We need the sheet for the stator of a tiny outrunner motor, nine sheets to a stack about 3.2 mm high. The stack is glued on a 4.8 mm tube. Around it turn twelve magnets, whose inner faces lie on a 10.8 mm circle, at up to 16,000 rpm.

The motor has nine teeth, each wound with nine turns of 0.25 mm enamelled wire after the stack has had a 0.1 mm insulating coat; its bore and the pole faces are masked and stay bare. The wire is laid in from outside. Sheets must line up on a mandrel while their bonding varnish cures, and the finished stack must not turn on the winder's arbor. Four motors go in each aircraft: 72,000 sheets a year.

Six pole pairs at 16,000 rpm take the field through 1,600 cycles a second, so eddy losses call for thin sheet. I use 0.35 mm electrical steel; nine make 3.15 mm. At 72,000 a year a stamping die is the clear choice.

The outside is 10.4 mm, which leaves a 0.2 mm air gap. The bore is 4.85 mm, for a thin glue line on the tube.

Each tooth is 1 mm wide. Its flux divides in two at the root, so the yoke needs half of that, and it has 0.52 mm. The teeth widen into shoes at the rim. The slot mouths between them are 0.7 mm, or 0.5 mm once coated, twice the wire's diameter.

A half-round notch of 0.5 mm in the bore keys sheets and stack. It lies under a tooth, where there is more iron behind it than under a slot.

The part in CadQuery (millimetres):

```python
"""Lamination. The notch in the bore keys it on the stacking mandrel, where its bonding varnish is cured, and keys the stack on the winder's arbor."""

import math
import cadquery as cq

TUBE_D = 4.8
STATOR_D = 10.4
LAMINATION = 0.35
STATOR_BORE, STATOR_KEY = TUBE_D + 0.05, 0.5
TEETH, TOOTH_WIDTH, YOKE_R, SHOE_ROOT, SHOE_TIP, SLOT_MOUTH = 9, 1, 2.95, 4.45, 4.78, 0.7


def stator_slot():
    """The corners of one winding slot, which lies along +x."""
    half = math.radians(180 / TEETH)
    flank = [(x, x * math.tan(half) - TOOTH_WIDTH / 2 / math.cos(half)) for x in (YOKE_R, SHOE_ROOT)]
    side = [*flank, (SHOE_TIP, SLOT_MOUTH / 2), (STATOR_D / 2 + 0.5, SLOT_MOUTH / 2)]
    return [(x, -y) for x, y in side] + side[::-1]


lamination = cq.Workplane("XY").circle(STATOR_D / 2).circle(STATOR_BORE / 2).extrude(LAMINATION)

slot = cq.Workplane("XY").polyline(stator_slot()).close().extrude(LAMINATION)
for i in range(TEETH):
    lamination = lamination.cut(slot.rotate((0, 0, 0), (0, 0, 1), (i + 0.5) * 360 / TEETH))

key = cq.Workplane("XY").center(STATOR_BORE / 2, 0).circle(STATOR_KEY / 2).extrude(LAMINATION)
lamination = lamination.cut(key)

result = lamination
```
